A screwdriver, 0.8 x 4 mm, must be able to open the spring clamp deep inside a terminal block. We need the piece between the two, 4.8 million a year.

It slides in a shaft of 8.6 x 6.6 mm at the lower end, 14.6 down, and 8.85 x 6.85 at the deck, the long side along the wire, and rests flush with the deck. All depths are from there. A recess, 1.1 long and at least 1.2 wide, widens the shaft's upper part at the back corner nearest the block's middle. The thin front wall has a window 6.4 wide whose top edge lies at 4.8. Ledges at both short sides, 1 long and 4.1 wide, lie at 7.2 and should stop it after 2.4 of travel. Through the shaft's middle run a copper shelf 4.4 wide and, below it, the wire. From 4.15 inward of the middle, the copper is 7 wide, and the button must clear it. The spring's shoulder waits at 14.4, 2 to 3 outward of the shaft's middle. It is 6.4 wide, with a 4.2 tongue rising from it.

Opening takes about 32 N; users may push with 60. It must not fall out, and it must be flame retardant.

Shelf, wire and tongue fill the middle of the shaft, so the force has to go round them. The button is a fork: a head 4.8 mm high on two legs, 4.6 apart, that stand on the shoulder's edges. The legs are 0.95 thick at the head and thin to about 0.8 with draft, so I choose glass-filled, flame-retardant PA6, injection moulded.

After 2.4 mm the head's underside lands on the ledges between the legs. They share about 7 mm², so 60 N gives some 8 MPa.

A barb on the front leg snaps under the window's top edge and keeps the button in. It stands out about 0.5 mm, is crowned because the thin wall bows over it, and tapers downward to ease it in. Two grooves split it into three ribs. A key fills the shaft's corner recess, so the button can't go in turned round. The head has a slot 1.2 wide and 1 deep for the blade, with a cone in its middle for a pointed tool. A hollow underneath evens out the wall.

CAD program (build123d, mm):

```python
"""Right button, about the middle of its head's underside, 4.8 below the deck; x points outward along the wire, y to the back and z up."""

from build123d import *

DECK_Z = 43.6
DRAFT = 0.5
FILLET = 0.3


def box(x0, x1, z0, z1):
    return [(x0, z0), (x1, z0), (x1, z1), (x0, z1)]


SHELF_W = 4.4
BUTTON_Z = 38.8
BUTTON_L = 8.5
BUTTON_W = 6.5
HEAD_H, KEY_L, KEY_W = DECK_Z - BUTTON_Z, 1.1, 1
LEG_H, LEG_X, LOBE_H, LOBE_X = 9.6, -3.95, 0.6, -0.8
FORK_GAP, HOLLOW, HOLLOW_H = SHELF_W + 0.2, (5.4, 3.4), 2.2
BARB_L, BARB_H, BARB_TAPER = 6, 8.8, 1
BARB = [(-BARB_L / 2, 0.6), (-BARB_L / 2, -0.35), (0, -0.5, 12), (BARB_L / 2, -0.35), (BARB_L / 2, 0.6)]  # crowned as the wall bows over it
GROOVE_W, GROOVE_PITCH, GROOVE_TOP = 1, 2.2, 1.3
SLOT_W, SLOT_H, SLOT_TAPER, CONE_D, CONE_H = 1.2, 1, 5, 2.9, 1.4  # for a 0.8 x 4 blade or a point


def outline(points, radius=0):
    """A face through the corners, each rounded by its own radius or else by this one."""
    with BuildSketch() as face:
        with BuildLine():
            FilletPolyline([p[:2] for p in points], radius=[(*p, radius)[2] for p in points], close=True)
        make_face()
    return face.sketch


def oblong(length, width, radius=FILLET):
    return outline(box(-length / 2, length / 2, -width / 2, width / 2), radius)


def keyed(play=0):
    """A button's head from above, with its key at the back."""
    x, y, key = BUTTON_L / 2 + play, BUTTON_W / 2 + play, BUTTON_W / 2 - KEY_W - play
    return outline([(-x, -y), (x, -y), (x, y), (-x - KEY_L, y), (-x - KEY_L, key), (-x, key, 0)], FILLET + play)


def drafted(section, plane, depth, angle=DRAFT):
    """A section drawn from the plane, narrowing on its way."""
    with BuildPart() as body:
        with BuildSketch(plane):
            add(section)
        extrude(amount=depth, dir=plane.z_dir)
        draft(body.faces().filter_by(plane, reverse=True), plane, angle if depth > 0 else -angle)
    return body.part


front, low = -BUTTON_W / 2, -LEG_H - LOBE_H
with BuildPart() as barb:  # three ribs that snap under the housing's front wall
    add(drafted(outline(BARB), Plane((0, front, 0)), -BARB_H, BARB_TAPER))
    chamfer(barb.faces().sort_by(Axis.Z)[0].edges(), 0.2)
    for side in (-1, 1):
        add(drafted(oblong(GROOVE_W, BUTTON_W, 0), Plane((side * GROOVE_PITCH / 2, front, -GROOVE_TOP)), -BARB_H, -DRAFT), mode=Mode.SUBTRACT)
with BuildPart() as button:
    add(drafted(oblong(BUTTON_L, BUTTON_W), Plane.XY, low))
    add(drafted(oblong(2 * BUTTON_L, FORK_GAP, 0), Plane.XY, low, -DRAFT), mode=Mode.SUBTRACT)
    with BuildSketch(Plane.XZ):  # the fork's feet stand on the edges of the spring's shoulder
        add(outline([(LEG_X - 0.1, 0), (LEG_X, low + 1.4, 1), (LEG_X + 0.7, low, 0.6), (LOBE_X - 0.8, low, 0.5), (LOBE_X, -LEG_H, 0.5), (BUTTON_L, -LEG_H), (BUTTON_L, 0)]))
    extrude(amount=BUTTON_W, both=True, mode=Mode.INTERSECT)
    add(barb.part)
    add(drafted(keyed(), Plane.XY, HEAD_H))
    add(drafted(oblong(*HOLLOW), Plane.XY, HOLLOW_H), mode=Mode.SUBTRACT)
    add(drafted(oblong(SLOT_W, 2 * BUTTON_W, 0), Plane.XY.offset(HEAD_H), -SLOT_H, SLOT_TAPER), mode=Mode.SUBTRACT)
    with Locations((0, 0, HEAD_H - CONE_H / 2)):
        Cone(SLOT_W / 3, CONE_D / 2, CONE_H, mode=Mode.SUBTRACT)

result = button.part
```
